- Closes the free end of a ball-screw axis, holds the screw's floating bearing and stops the carriage.
- Datum: mid-width of the axis's mounting face, at the channel's end; y across, z up.
- Channel end: 135 mm wide, 58 high; M4 threads at y ±62, z 8 and 50; 4 mm dowels at y ±52, z 6.75, standing out 6 mm. A slot 4.4 mm wide runs along each side at z 34, and a recess 60 mm wide and 2 deep along the middle of the mounting face.
- Cover: 108 mm wide, top at z 78; M3 threads at y ±48, z 73.5.
- Bearing: 26 mm outside, 8 wide, at z 36, flush with the channel's end. The screw's tail and circlip reach 2.5 mm past it. The screw grows with heat.
- Two rubber-like buffers with M6 studs, 6 mm long, at y ±40, z 53.
- Worst load: 64 kg at 1 m/s, stopped by both buffers in 9 mm.
- It comes off for greasing and must return to its place. Spatter outside.
- 200 needed yearly.

Stopping 64 kg from 1 m/s absorbs 32 J, so over 9 mm the mean force is 3.6 kN. If it rises evenly, the peak is 7.1 kN. The buffers sit 3 mm above the upper screws, which then take about 3.8 kN each, or 430 MPa in an M4. Class 8.8 screws are the minimum.

I mill the cap from 6061-T6, 15 mm thick, so that bearing seat, dowel holes and buffer threads are cut from one face. The bearing bore is 9 mm deep for an 8 mm bearing, which leaves 1 mm for the screw to grow. A 20 mm bore behind it clears the circlip and tail. The last 3 mm stays closed against spatter.

Two slip-fit dowel holes bring the bearing back into line after greasing. The outline follows channel and cover, and all screw heads are sunk.

The model, in FreeCAD:

```python
"""End cap. Its outer face lies on x = 0; the channel's end, the brief's datum, is at x = 15."""

import FreeCAD as App
import Part
from FreeCAD import Vector
import math

RIGHT = Vector(1, 0, 0)
LEFT = Vector(-1, 0, 0)
SIDES = (-1, 1)
PITCH = {3: 0.5, 4: 0.7, 5: 0.8, 6: 1, 8: 1.25, 12: 1.75}
CLEARANCE = {3: 3.4, 4: 4.5, 5: 5.5, 6: 6.6, 8: 9, 12: 13}
COUNTERBORE = {3: 6.5, 4: 8, 5: 10, 6: 11, 8: 15}
LEAD_IN = 0.5
SLIP = 0.03
LONG_SCREW_FLOATING = (10, 26, 8)
END_FLOAT = 1  # room behind a floating bearing
MODULE_BUFFER_STUD = 6
MODULE_W = 135
WALL_H = 58
END_CAP_T = 15
LEDGE_Z = 13.5
SCREW_Z = 36
BUFFER_SPOTS = [(s * 40, 53) for s in SIDES]
UNDERCUT = (60, 2)
SIDE_SLOT_Z = 34
COVER_W = 108
COVER_TOP = 78
WING_Y = 62


class Bore:
    def __init__(self, kind, d, depth, at, way, screw=0, pitch=0, sink=0):
        self.kind, self.d, self.depth = kind, d, depth
        self.at, self.way = Vector(*at), way
        self.screw, self.pitch, self.sink = screw, pitch, sink


def tapped(m, depth, way, points):
    return [Bore("tap", m, depth, p, way, m, PITCH[m]) for p in points]


def clearance(m, depth, way, points, sink):
    return [Bore("drill", CLEARANCE[m], depth, p, way, m, sink=sink) for p in points]


def reamed(d, depth, way, points):
    return [Bore("ream", d, depth, p, way) for p in points]


def bored(d, depth, way, points):
    return [Bore("bore", d, depth, p, way) for p in points]


END_DOWELS = [(s * 52, LEDGE_Z / 2) for s in SIDES]
END_BOLTS, COVER_BOLTS = [(s * WING_Y, z) for s in SIDES for z in (8, 50)], [(s * 48, 73.5) for s in SIDES]
END_CAP_BOLTS = clearance(4, END_CAP_T, RIGHT, [(0, *p) for p in END_BOLTS], sink=4.5)
END_CAP_COVER_BOLTS = clearance(3, END_CAP_T, RIGHT, [(0, *p) for p in COVER_BOLTS], sink=3.5)
END_CAP_HOLES = (
    END_CAP_BOLTS + END_CAP_COVER_BOLTS
    + bored(LONG_SCREW_FLOATING[1], LONG_SCREW_FLOATING[2] + END_FLOAT, LEFT, [(END_CAP_T, 0, SCREW_Z)])
    + bored(20, 12, LEFT, [(END_CAP_T, 0, SCREW_Z)])
    + tapped(MODULE_BUFFER_STUD, 8, LEFT, [(END_CAP_T, *p) for p in BUFFER_SPOTS])
    + reamed(4 + SLIP, 8, LEFT, [(END_CAP_T, *p) for p in END_DOWELS])
)


def point_length(d):
    """Height of a 118 degree drill point."""
    return d / 2 / math.tan(math.radians(59))


def pilot(hole):
    """Diameter and depth that are drilled for a hole."""
    if hole.kind == "tap":
        return round(hole.d - hole.pitch + 0.01, 1), hole.depth + 3 * hole.pitch
    return round(hole.d - 0.1, 1), hole.depth + 1


def hole_shape(hole):
    r, depth = hole.d / 2, hole.depth
    mouth, end = [(r, 0)], [(0, depth)]
    if hole.sink:
        mouth = [(COUNTERBORE[hole.screw] / 2, 0), (COUNTERBORE[hole.screw] / 2, hole.sink), (r, hole.sink)]
    elif hole.kind == "bore":
        mouth = [(r + LEAD_IN, 0), (r, LEAD_IN)]
    if hole.kind in ("tap", "ream"):
        drill, deep = pilot(hole)
        end = [(drill / 2, depth), (drill / 2, deep), (0, deep + point_length(drill))]
    return turned((0, 0), *mouth, (r, depth), *end)


def drill_holes(part, holes):
    """Takes the holes out of the part."""
    for h in holes:
        tool = hole_shape(h)
        tool.Placement = App.Placement(h.at, App.Rotation(Vector(0, 0, 1), h.way))
        part = part.cut(tool)
    return part


def mirrored(half):
    """An outline that is symmetric about x = 0, from its right half."""
    return half + [(-x, y) for x, y in reversed(half)]


def turned(*outline):
    """A body of revolution about z, from (radius, z) corners."""
    points = [Vector(r, 0, z) for r, z in outline]
    face = Part.Face(Part.makePolygon(points + points[:1]))
    return face.revolve(Vector(0, 0, 0), Vector(0, 0, 1), 360)


thickness = END_CAP_T
holes = END_CAP_HOLES

half = [(UNDERCUT[0] / 2 - 4, UNDERCUT[1]), (UNDERCUT[0] / 2, 0), (MODULE_W / 2, 0), (MODULE_W / 2, WALL_H), (COVER_W / 2, WALL_H), (COVER_W / 2, COVER_TOP)]
outline = [Vector(0, y, z) for y, z in mirrored(half)]
plate = Part.Face(Part.makePolygon(outline + outline[:1])).extrude(RIGHT * thickness)
plate = plate.makeFillet(5, [e for e in plate.Edges if e.BoundBox.XLength > 1 and e.CenterOfMass.z > 1])
for s in SIDES:  # notches at the side slots
    plate = plate.cut(Part.makeCylinder(4.5, thickness, Vector(0, s * (MODULE_W / 2 + 2), SIDE_SLOT_Z), RIGHT))
plate = drill_holes(plate, holes)

result = plate.removeSplitter()
Part.show(result)
```
